The sliding shaft of a robot's lift needs an end stop near each end, made as a split ring with both halves the same. One design serves both places.

- Shaft: 20 mm, with a groove 18.6 mm in diameter and 3.1 mm high at each stop. Ball tracks take up to a quarter of its rim.
- A urethane buffer, 30 mm outside, rests against each ring. At the lower stop its back face is 5 mm above the groove's upper edge. At the upper stop it is level with the groove's lower edge.
- Load along the shaft: 450 N from the drive plus the weight of 7 kg, about 520 N, sometimes as a knock at up to 1.1 m/s.
- A cover of 37.5 mm bore surrounds the lower ring.
- It must go on after the shaft is in its nuts.
- 1,200 halves a year.

A ring held by friction alone would creep after repeated knocks, so each half has a lip that drops into the shaft's groove. The lip is 3 mm high on an 18.8 mm diameter and stands 0.6 mm into the shaft. That gives roughly 36 mm² of shoulder. The ball tracks take up to a quarter of it, so 520 N presses it with about 20 MPa. A full-speed knock is far higher and remains to be tested, so I mill the halves from tough 42CrMo4.

The ring is 8 mm high with the lip at its lower end. That one shape puts the buffer 5 mm above the groove at one stop and level with it at the other.

Each half has one M3 clearance hole with a recess for the head, and one thread. Two equal halves turned round therefore screw to each other. A 1 mm gap between them lets the screws grip the shaft. At 34 mm across, the ring and its screw heads clear the cover.

The model, in build123d:

```python
"""Stop ring half. Two of these clamp the shaft, and their lips take the blow: each has one screw's head and the other's thread."""

from build123d import *

DOWN = (Align.CENTER, Align.CENTER, Align.MAX)
PITCH = {3: 0.5, 4: 0.7, 5: 0.8, 6: 1}
CORE = {3: 2.5, 4: 3.3, 5: 4.2, 6: 5}
COUNTERBORE = {3: 6, 4: 8, 5: 10, 6: 13}
SHAFT_D = 20
STOP_D, STOP_H, STOP_GAP, STOP_SCREW_Y, STOP_SEAT = 34, 8, 0.5, 13.3, 5
STOP_LIP = (18.8, 3)


def above(points, z):
    """Places for holes or screws that go down from a face at z."""
    return [Pos(x, y, z) for x, y in points]


def rear(y, z, x):
    """A place on an upright face that looks toward +x."""
    return Plane((x, y, z), (0, 1, 0), (1, 0, 0)).location


def front(y, z, x):
    """A place on an upright face that looks toward -x."""
    return Plane((x, y, z), (0, -1, 0), (-1, 0, 0)).location


def drill(places, d, depth, lead=0):
    """Round holes, with a 45 degree lead-in or countersink."""
    with Locations(*places):
        Cylinder(d / 2, depth, align=DOWN, mode=Mode.SUBTRACT)
        if lead:
            Cone(d / 2, d / 2 + lead, lead, align=DOWN, mode=Mode.SUBTRACT)


def tap(places, size, depth, blind=True):
    """Metric threads; a blind one is drilled three pitches deeper."""
    drill(places, size, depth)
    if blind:
        drill(places, CORE[size], depth + 3 * PITCH[size])


def rounded(corners):
    """A polygon from (x, y, radius) corners."""
    with BuildSketch() as outline:
        Polygon(*[c[:2] for c in corners], align=None)
        for x, y, radius in corners:
            if radius:
                fillet(outline.vertices().sort_by_distance((x, y, 0))[0], radius)
    face = outline.sketch.face()
    return face if face.normal_at().Z > 0 else -face


def window(x0, x1, y0, y1, radius):
    return rounded([(x0, y0, radius), (x1, y0, radius), (x1, y1, radius), (x0, y1, radius)])


with BuildPart() as half:
    with BuildSketch():
        Circle(STOP_D / 2)
        Circle(STOP_LIP[0] / 2, mode=Mode.SUBTRACT)
        add(window(-STOP_D, STOP_GAP, -STOP_D, STOP_D, 0), mode=Mode.SUBTRACT)
    extrude(amount=STOP_H)
    drill(above([(0, 0)], STOP_H), SHAFT_D, STOP_H - STOP_LIP[1])
    drill([front(STOP_SCREW_Y, STOP_H / 2, STOP_SEAT)], COUNTERBORE[3], STOP_D / 2)
    drill([rear(STOP_SCREW_Y, STOP_H / 2, STOP_SEAT)], 3.2, STOP_SEAT)
    tap([front(-STOP_SCREW_Y, STOP_H / 2, STOP_GAP)], 3, STOP_D / 2, blind=False)

result = half.part
```
